- The moving jaw of a 2 t plate lifting clamp: the hoist turns it against the plate, and the plate's weight drags it further in.
- Datum: its pivot axis, x right, y up, clamp shut, mm.
- Pivot pin: 18.8 diameter. Pull pin: 18.8 diameter at (33.5, 21.5).
- Two links beside it leave 20.3 between them.
- The fixed jaw's face is the plane x = -53.9, of radius 12 round y = 31.5. Shut, the cam must touch it; turned clockwise by at most 45° it must clear 25 plate.
- At every thickness the bite must fall within that face.
- A spring hook on the links passes 34 from the pull pin's axis.
- Loads: up to 24 kN at the pull pin, toward (-42, 144) when shut; 38 kN squeeze and 9.8 kN downward on the bite.
- Must bite 250 HB plate, oily, from 200 kg.
- 1,500 a year.

The crests lie on an arc of radius 57 centred at (3, 41), off the pivot. They stand 73 mm from the pivot at the top and 26 mm at the bottom, so thin plate meets the upper teeth and thick plate the lower ones. Turned 45°, the arc's centre moves 28 mm to the right, and the jaw opens by as much. On plate up to 25 mm thick, the leading tooth stays between y = 29 and 43.5, on the fixed jaw's face.

Thirteen teeth at 5.8° give a pitch of nearly 6 mm. Their crests are sharp, at 90°, to bite at the lightest lift. The roots have a radius of 1.7 for the end mill and against cracks in the quench.

The blank is laser-cut from 19 mm 16MnCr5, its teeth are milled, and it is case-hardened to 58 HRC. The holes are ground to 19 afterwards. The tail is round about the pull pin, at 25.5, so it clears the spring hook at every angle.

The part in CadQuery (millimetres):

```python
"""Cam."""

from math import acos, atan2, cos, degrees, radians, sin
import cadquery as cq


def polar(length, angle):
    return cq.Vector(length * cos(radians(angle)), length * sin(radians(angle)))


def heading(v):
    return degrees(atan2(v.y, v.x))


THICK = 19.05
BIG_HOLE = 19
HUB = cq.Vector(0, 0)
LINK_PIN = cq.Vector(33.5, 21.5)
CAM_HUB_R = 20
CAM_TAIL_R = 25.5
CAM_NOSE = [cq.Vector(-46.5, 55.5), cq.Vector(-51, 53.5)]
CREST_CENTRE, CREST_R = cq.Vector(3, 41), 57
TEETH = 13
FIRST_TOOTH = 171.3
TOOTH_STEP = 5.8
TOOTH_DEPTH = 2.7
ROOT_R = 1.7  # round tooth roots, for the end mill and the quench


def tangent_normal(a, ra, b, rb):
    """Direction from the centres to the tangent from circle a to circle b; a radius of 0 is a corner."""
    return heading(b - a) - degrees(acos((ra - rb) / (b - a).Length))


def cam_teeth():
    """Corners of the toothed edge, top to bottom: a root, then a crest."""
    corners = []
    for k in range(TEETH):
        angle = FIRST_TOOTH + k * TOOTH_STEP
        corners += [CREST_CENTRE + polar(CREST_R - TOOTH_DEPTH, angle - TOOTH_STEP / 2), CREST_CENTRE + polar(CREST_R, angle)]
    return corners


def cam_outline(teeth):
    teeth_to_hub = tangent_normal(teeth[-1], 0, HUB, CAM_HUB_R)
    hub_to_tail = tangent_normal(HUB, CAM_HUB_R, LINK_PIN, CAM_TAIL_R)
    tail_to_nose = tangent_normal(LINK_PIN, CAM_TAIL_R, CAM_NOSE[0], 0)
    tail_start = LINK_PIN + polar(CAM_TAIL_R, hub_to_tail)
    return (
        cq.Workplane("XY")
        .polyline(CAM_NOSE + teeth + [polar(CAM_HUB_R, teeth_to_hub)])
        .threePointArc(polar(CAM_HUB_R, (teeth_to_hub + hub_to_tail) / 2), polar(CAM_HUB_R, hub_to_tail))
        .lineTo(tail_start.x, tail_start.y)
        .threePointArc(
            LINK_PIN + polar(CAM_TAIL_R, (hub_to_tail + tail_to_nose) / 2),
            LINK_PIN + polar(CAM_TAIL_R, tail_to_nose),
        )
        .close()
    )


teeth = cam_teeth()
roots = [root + cq.Vector(0, 0, THICK / 2) for root in teeth[::2]]

cam = (
    cam_outline(teeth)
    .extrude(THICK)
    .edges("|Z")
    .filter(lambda e: any((e.Center() - root).Length < 0.01 for root in roots))
    .fillet(ROOT_R)
)
cam = (
    cam.faces(">Z")
    .workplane(origin=(0, 0, THICK))
    .pushPoints([HUB, LINK_PIN])
    .hole(BIG_HOLE)
)

result = cam
```
